At a robot's tool end, a crossed roller bearing has to be held in its housing.

1. Datum: the bearing's outer face, z = 0. The bearing is 55 mm outside and stands 0.15 mm proud of the housing.
2. The housing's face is 83 mm across, with eight M3 threads on a 63 mm circle.
3. A tool flange turns in front. Its neck is 50 mm across from z 1 to 4; its rim, 60 mm across, starts at z 4.
4. Only the outer ring may be clamped.
5. The tool tilts the bearing with 5 N m at rest and 15 N m in a hard stop.
6. A fixed zero mark must be visible beside the flange's rim.
7. Dust should be kept from the bearing. 500 a year.

Four millimetres between bearing and flange rim set the thickness: 3.5 mm leaves a running gap of 0.5 mm. The bore of 51 mm overlaps the outer ring by 2 mm all round and clears the turning neck by 0.5 mm. These two narrow gaps, one after the other, also hinder dust.

The screw heads reach in to a radius of 28 mm, under the flange's rim, so they are countersunk flush. Fifteen newton metres over eight screws on 63 mm load the worst one with 4 × 15/(8 × 0.063) = 119 N, which is little for an M3.

The ring touches the bearing before the housing, so tightening clamps the bearing without a shim. That calls for a stiff, flat ring, turned from C45. At 72 mm outside it shows a 6 mm border round the flange, where a drilled dot marks zero.

The part in FreeCAD (millimetres):

```python
"""Bearing retainer."""

import math
import FreeCAD as App
import Part
from FreeCAD import Vector

LEAD_IN = 0.5
CLEARANCE = {3: 3.4, 4: 4.5, 5: 5.5, 6: 6.6, 8: 9, 10: 11, 12: 13.5, 16: 17.5, 20: 22}
SUNK_HEAD = 2.24  # ISO 10642 head, in diameters


def polar(radius, angle):
    return (radius * math.cos(math.radians(angle)), radius * math.sin(math.radians(angle)))


def bolt_circle(diameter, count, first=0):
    return [polar(diameter / 2, first + 360 * k / count) for k in range(count)]


RETAINER, RETAINER_BORE, RETAINER_THICKNESS, RETAINER_HOLES = 72, 51, 3.5, bolt_circle(63, 8, 22.5)


def countersunk(size, length):
    head, hole = SUNK_HEAD * size, CLEARANCE[size]
    sink = (head - hole) / 2
    shank = Part.makeCylinder(hole / 2, length - sink, Vector(0, 0, -length))
    return shank.fuse(Part.makeCone(hole / 2, head / 2, sink, Vector(0, 0, -sink)))


ZERO_DOT = (2, 0.6)
ZERO_MARK = (0, RETAINER / 2 - 3)


def zero_dot(diameter, depth):
    point = diameter / 2 / math.tan(math.radians(59))
    dot = Part.makeCylinder(diameter / 2, depth + 1, Vector(0, 0, -depth))
    return dot.fuse(Part.makeCone(0, diameter / 2, point, Vector(0, 0, -depth - point)))


retainer = Part.makeCylinder(RETAINER / 2, RETAINER_THICKNESS)
top_edge = [e for e in retainer.Edges if abs(e.CenterOfMass.z - RETAINER_THICKNESS) < 1e-6]
retainer = retainer.makeChamfer(LEAD_IN, top_edge)
retainer = retainer.cut(Part.makeCylinder(RETAINER_BORE / 2, RETAINER_THICKNESS + 2, Vector(0, 0, -1)))

screw = countersunk(3, RETAINER_THICKNESS)
for x, y in RETAINER_HOLES:
    retainer = retainer.cut(screw.translated(Vector(x, y, RETAINER_THICKNESS)))

retainer = retainer.cut(zero_dot(*ZERO_DOT).translated(Vector(*ZERO_MARK, RETAINER_THICKNESS)))

result = retainer
Part.show(result)
```
